- Cools a 6 W processor with forced air. One sits in a drone and an identical one in its hand controller: 40,000 a year.
- Datum (mm): centre of the processor board's hole pattern; z 0 on the board's face, the sink on the −z side.
- Board: 58 x 108, held by 2 mm screws at x ±17, y ±42.
- Processor: 15 x 15 at 0/8, face at z −1.8, under a soft thermal pad that should be squeezed from 1.5 to 1.1.
- Blower: 30 x 30 x 5 at 0/−23, lying against z −5.8 and blowing toward +y; M2 screws at x ±12, y −35.
- In the drone, an air duct 39.8 wide and 79.6 long is bonded against z −5.8, centred on the datum. Its floor lies at z −14.2.
- The sink must close that duct: wet air on one side, dry electronics on the other.

The sink is also the duct's roof, so its base is a 40 x 92 mm plate, 1.6 mm thick, pierced inside the duct only by the two blower screws, which fill their holes. It runs 6 mm past the duct at each end, which puts the board screws outside the wet side.

I die-cast it in A380. An extrusion conducts better, but the posts, the processor's pad and the blower's place would all have to be milled.

Four 4.2 mm posts bear on the board. The raised pad is 1.3 mm high, so 4.2 − 1.3 − 1.8 = 1.1 mm is left for the thermal pad.

Nine fins, 43 mm long and 8 mm high, fill the duct ahead of the blower and stop 0.4 mm above its floor. Their sides give 9 x 2 x 43 x 8 mm, about 62 cm². They taper from 1.7 to 1.0 mm, to leave the die.

Small bosses behind the blower's screws give 3 mm of M2 thread in the thin plate.

The part in build123d (millimetres):

```python
"""Heat sink."""

import math
from build123d import *

BOARD_T = 1.6
CORE_Z = 33.5
CORE_HOLES = [(17, -42), (17, 42), (-17, 42), (-17, -42)]
SOC_Y, SOC_T = 8, 1.8
PAD_GAP = 1.1
SOC_H = SOC_T + PAD_GAP
SINK_W, SINK_L, SINK_T, FIN_H = 40, 92, 1.6, 8
SINK_Z = CORE_Z - BOARD_T - 4.2
BLOWER_Y, BLOWER_HOLES = -23, [(12, -12), (-12, -12)]


def rounded(corners, inset=0.0, z=0.0):
    """An anticlockwise outline through corners (x, y, radius), set in by inset."""
    points, arcs = [Vector(x, y, z) for x, y, _ in corners], []
    for k, (_, _, radius) in enumerate(corners):
        into, out = (points[k] - points[k - 1]).normalized(), (points[(k + 1) % len(points)] - points[k]).normalized()
        turn = math.atan2(into.cross(out).Z, into.dot(out))
        inward = Vector(0, 0, 1).cross(into + out).normalized()
        tip = points[k] + inward * inset / math.cos(turn / 2)
        radius = max(radius - math.copysign(1, turn) * inset, 0.3)
        reach = radius * abs(math.tan(turn / 2))
        arcs.append((tip - into * reach, tip + inward * math.copysign(radius / math.cos(turn / 2) - radius, turn), tip + out * reach))
    return Wire([edge for k, arc in enumerate(arcs) for edge in (Edge.make_line(arcs[k - 1][2], arc[0]), Edge.make_three_point_arc(*arc))])


def oblong(width, length, radius, x=0, y=0):
    return [(x + sx * width / 2, y + sy * length / 2, radius) for sx, sy in ((1, -1), (1, 1), (-1, 1), (-1, -1))]


def drafted(corners, *levels, on=Plane.XY):
    """A drafted or chamfered extrusion of an outline; each level is (height, inset)."""
    if len(levels) == 2 and levels[0][1] == levels[1][1]:
        return on.location * Solid.extrude(Face(rounded(corners, levels[0][1], levels[0][0])), (0, 0, levels[1][0] - levels[0][0]))
    return on.location * Solid.make_loft([rounded(corners, inset, z) for z, inset in levels], ruled=True)


def peg(x, y, z0, z1, d, draft=0.0, on=Plane.XY):
    """A round boss or core pin from z0 to z1; it is d across at z1 and grows toward z0 by its draft."""
    base = Plane((x, y, z0), z_dir=(0, 0, z1 - z0))
    height = abs(z1 - z0)
    shape = Solid.make_cone(d / 2 + height * math.tan(math.radians(draft)), d / 2, height, base) if draft else Solid.make_cylinder(d / 2, height, base)
    return on.location * shape


def heat_sink_casting():
    """z = 0 on the back of its plate, which faces the board; the fins point to -z"""
    stand = CORE_Z - BOARD_T - SINK_Z
    with BuildPart() as sink:
        add(drafted(oblong(SINK_W, SINK_L, 3), (0, 0), (-SINK_T, 0.08)))
        add([drafted(oblong(1.7, 43, 0.8, (k - 4) * 4.3, 16), (-1, 0), (-SINK_T - FIN_H, 0.33)) for k in range(9)])
        add(drafted(oblong(16, 16, 1.5, 0, SOC_Y), (0, 0), (stand - SOC_H, 0.15)))
        add([peg(x, y, 0, stand, 4.6, 3) for x, y in CORE_HOLES])
        add([peg(x, BLOWER_Y + y, 0, 1.4, 4.6, 5) for x, y in BLOWER_HOLES])
    return sink.part


with BuildPart() as sink:
    add(heat_sink_casting())
    with Locations(*CORE_HOLES):
        Cylinder(1.1, 12, mode=Mode.SUBTRACT)
    with Locations(*((x, BLOWER_Y + y) for x, y in BLOWER_HOLES)):
        Cylinder(1, 6, mode=Mode.SUBTRACT)

result = sink.part
```
